Two of these prop up the head of a portable drone launcher, splayed 18° to either side in a plane square to its rail, which rises at 15°. Each is screwed to the sloping face of a 25 mm wide wedge beside the rail; measured down that face from its top edge, M6 threads lie at 40 and 98 mm. At the lower end goes a bought plug-in foot with a domed end. The dome's centre must come 882 mm down from the same edge, and it stands 12 mm beyond the end of the leg. Allow for someone leaning on the head, with 350 N on one foot and no help from friction in the sand. The legs come off with hand tools for transport. 200 a year.

Bending decides the section, not compression. From the lower screw to the dome's centre is 784 mm. The splay gives 350 N × cos 15° × 784 × sin 18° = 82 N m, and the rail's slope 350 N × sin 15° × 784 = 71 N m the other way. Square tube of 25 × 25 × 1.5 mm in 6061-T6 sees about 190 MPa at one corner there, with the holes taken off, against a yield of 240. It matches the wedge's width and is a stock size with plugs to fit.

The tube is sawn to 880 mm: 870 mm below the wedge's top edge and 10 mm above it. The screw holes therefore lie 50 and 108 mm from its upper end. They are 6.6 mm through the inner wall but 10.2 mm through the outer one. A 10 mm sleeve can then pass the outer wall and stand on the inner, so that tightening the screw doesn't crush the tube.

The part in build123d (millimetres):

```python
"""Leg. From the middle of its upper end, 10 mm above the wedge's top edge; z points up the leg, and x away from the wedge."""

import math
from build123d import *

CUT = Mode.SUBTRACT
UP = (0, 0, 1)
DOWN = (0, 0, -1)
LEFT = (-1, 0, 0)
CLEAR = {3: 3.4, 4: 4.5, 5: 5.5, 6: 6.6, 8: 8.2}  # ISO 273, but closer for M8


def tan(angle):
    return math.tan(math.radians(angle))


def aim(at, way):
    """A place whose z points that way."""
    return Plane(origin=at, z_dir=way).location


def slab(x0, x1, y0, y1, z0, z1, mode=Mode.ADD):
    with Locations(((x0 + x1) / 2, (y0 + y1) / 2, (z0 + z1) / 2)):
        Box(abs(x1 - x0), abs(y1 - y0), abs(z1 - z0), mode=mode)


def shape(points, r=0):
    """A polygon with its corners rounded to r, or to a corner's own third number."""
    with BuildSketch() as sketch:
        Polygon(*[p[:2] for p in points], align=None)
        for p in points:
            if radius := p[2] if len(p) > 2 else r:
                fillet(sketch.vertices().sort_by_distance((*p[:2], 0))[0], radius)
    return sketch.sketch


def oblong(x0, x1, y0, y1, r=0):
    return shape([(x0, y0), (x1, y0), (x1, y1), (x0, y1)], r)


def prism(sketch, z0, z1, mode=Mode.ADD, taper=0):
    extrude(sketch.moved(Pos(0, 0, z0)), amount=abs(z1 - z0), dir=UP if z1 > z0 else DOWN, taper=taper, mode=mode)


def turned(profile, mode=Mode.ADD):
    """Revolves (radius, z) corners about z."""
    revolve(shape(profile).moved(Rot(90, 0, 0)), Axis.Z, mode=mode)


def plain(at, way, d, depth):
    return {"at": at, "along": way, "d": d, "depth": depth}


def drill(holes):
    """Jig-drilled holes, each ending in the drill's point."""
    for hole in holes:
        r, depth = hole.get("ream", hole["d"]) / 2, hole["depth"]
        wide = hole.get("tap", 2 * r) / 2
        rim = hole.get("countersink", 2 * wide) / 2
        mouth = [(rim, -2), *([(rim, 0), (wide, rim - wide)] if rim > wide else []), *([(wide, hole["tap_depth"]), (r, hole["tap_depth"])] if "tap" in hole else [])]
        with BuildPart(mode=Mode.PRIVATE) as tool:
            turned([(0, -2), *mouth, (r, depth), (0, depth + r / tan(59))])
        add(tool.part.moved(aim(hole["at"], hole["along"])), mode=CUT)


def centred(at, size, r, grow=0):
    return oblong(at[0] - size[0] / 2 - grow, at[0] + size[0] / 2 + grow, at[1] - size[1] / 2 - grow, at[1] + size[1] / 2 + grow, r)


LEG_W = 25
LEG_WALL = 1.5
LEG_SCREWS = (50, 108)
LEG_L = 880
LEG_SLEEVE = (10, 6.2, LEG_W - LEG_WALL)  # passes the outer wall, so the screw doesn't crush the tube
LEG_HOLES = [plain((LEG_W / 2, 0, -at), LEFT, d, depth) for at in LEG_SCREWS for d, depth in ((CLEAR[6], LEG_W + 1), (LEG_SLEEVE[0] + 0.2, 4))]
width = LEG_W
wall = LEG_WALL
z0 = -LEG_L
z1 = 0
holes = LEG_HOLES

with BuildPart() as part:
    prism(centred((0, 0), (width, width), wall), z0, z1)
    if wall:
        slab(wall - width / 2, width / 2 - wall, wall - width / 2, width / 2 - wall, z0, z1, CUT)
    drill(holes)

result = part.part
```
